A spring throws a cash drawer open, and a steel plate under the drawer must be stopped without metal striking metal. Four identical stops do this, two at each end of the travel. Datum: the case floor, on the axis of the stud that holds the stop.
- The stud has a shoulder 5 mm across and 4.5 high, then a head 8 across and 1 thick. It is riveted down over the stop.
- The plate's flat face arrives upright and should first touch 14 mm from the axis. Its lower edge is 1.8 mm above the floor.
- The drawer's floor passes 9 mm above the case floor.
- At the rear, the plate meets a steel bracket 2 mm after it first touches the stops.
- Each stop takes 0.3 J within 7 mm, with a peak of 150 N at most.
- Dry indoor air, 550,000 openings.
- 200,000 a year.

Rubber takes the blow and needs no moving parts. At 70 Shore A I expect about 5 mm of give: 0.3 J over 5 mm is a mean of 60 N, with a peak near 130 N, to be tested.

The rear pair needs more room than the 2 mm of give after which the plate meets the steel bracket. If the force rises evenly, each stop has by then taken 0.3 J × (2/5)², about 0.05 J, and a harder push shut ends metal on metal. Harder rubber is no cure: 0.3 J over 2 mm is already a mean of 150 N, so the peak would pass the limit. I've therefore asked the designers of the case, the drawer and the latch for 5 mm more, so that nothing hard stops the drawer until 7 mm after first touch. Moving the bracket alone won't do: the ejection spring's pusher, the rear rollers and the latch's catch would all strike less than 0.5 mm later, and the drawer's front would meet the front rollers 4.5 mm after first touch. All of these need the room. With it, the rear pair can give its 5 mm like the front pair and keep 2 mm in hand; without it, the rear pair falls short. The stop itself is the same at both ends.

The stop is a disc 28 mm across, so it meets the plate at 14 mm whichever way it has turned on its stud. Between the stud's shoulder and the rim lie 11.5 mm of rubber.

It is 6.5 mm high. That gives the plate a contact band of 3.7 mm below the 1 mm rounded edge and leaves 2.5 mm under the passing drawer.

The web round the stud is 4.5 mm thick, the same as the shoulder, so riveting doesn't squeeze it. The head sinks into a recess, 1 mm below the top. The piece is compression-moulded, parted just under the rounded edge, and the recess opens slightly upwards for release.

The part in CadQuery (millimetres):

```python
"""Buffer."""

import cadquery as cq

ROLLER_HUB = 4.1
ROLLER_PLAY = 0.2
AXLE_D = 5
AXLE_L = ROLLER_HUB + 2 * ROLLER_PLAY
BUFFER_D = 28
BUFFER_H = 6.5
profile = [(AXLE_D / 2, 0), (BUFFER_D / 2, 0), (BUFFER_D / 2, BUFFER_H), (4.3, BUFFER_H), (4.2, AXLE_L), (AXLE_D / 2, AXLE_L)]

body = (
    cq.Workplane("XZ")
    .polyline(profile)
    .close()
    .revolve(360, (0, 0), (0, 1))
    .faces(">Z")
    .edges(cq.selectors.RadiusNthSelector(-1))
    .fillet(1)
)

result = body
```
